A pipe clamp hides a small crank in a pocket of its aluminium body. The lid closes the pocket and steadies the crank's pin. Seen from outside, with the pipe's centre as origin:

- The pin is 6 mm, at (−8, −69). Its inner end sits in the body. The crank lies right under the lid and loads the pin's outer end with up to 600 N sideways.
- The crank's long nose, 4 mm in radius, swings between (−1, −106) and (−21, −105).
- A sliding shoe's stem, from x −2.5 to 12 and out to y −79, must be kept from coming out.
- M3 threads wait at (17.5, −68) and (−23, −77).
- Another plate passes 2 mm away, so nothing may stand proud.
- Grit and damp; 80 a year.

At 600 N on a 6 mm pin, a 2.5 mm plate bears 600 / (6 × 2.5) = 40 MPa. That would be a good deal for a thin soft plate that is taken off for service, but little for 304 stainless, which also shrugs off damp. The outline is laser-cut; the holes are drilled, because the pin's has to fit.

The outline follows the crank's swing, with a tail out to y −116 over the nose and a wider end over pin and stem. It stops at y −61, so the shoe's gripping end stays free while its stem is held in. All corners are rounded at 4.2 mm, so the matching recess can be milled with an ordinary cutter.

Two countersunk M3 screws, one on each side of the pin, keep the face flush.

The part in OpenSCAD (millimetres):

```openscad
/* Left lid. */

$fn = 96;

PIVOT_AT = [-8, 69];
PIVOT_D = 6;
LID = [[23, 61], [23, 76], [18, 84], [9, 112], [-21, 116], [-29, 104], [-29, 72], [-12, 61]];
LID_T = 2.5;
LID_SCREWS = [[17.5, 68], [-23, 77]];
SCREW_D = 3;
SCREW_CLEARANCE_D = 3.4;
CORNER_R = 3.2;
eps = 0.01;

// Polygon with its outer and inner corners rounded.
module outline(points, r) {
    offset(r = -r) offset(delta = r)
        offset(r = r) offset(delta = -r)
            polygon(points);
}

// Clearance holes with countersinks for ISO 10642 screws, in a plate from Z = 0 to t.
module countersunk(points, d, hole_d, t) {
    hole_r = hole_d / 2;
    head_r = 1.12 * d;
    sink = head_r - hole_r;
    for (p = points) translate(p) {
        translate([0, 0, -eps])
            cylinder(r = hole_r, h = t + 2 * eps);
        translate([0, 0, t - sink])
            cylinder(r1 = hole_r, r2 = head_r + eps, h = sink + eps);
    }
}

// Closes a lobe's pocket and carries the outer end of the crank's pin; Z = LID_T is its outer face.
module lid() {
    difference() {
        linear_extrude(LID_T) outline(LID, CORNER_R + 1);
        translate([PIVOT_AT[0], PIVOT_AT[1], -eps])
            cylinder(d = PIVOT_D, h = LID_T + 2 * eps);
        countersunk(LID_SCREWS, SCREW_D, SCREW_CLEARANCE_D, LID_T);
    }
}

mirror([0, 1, 0]) lid();
```
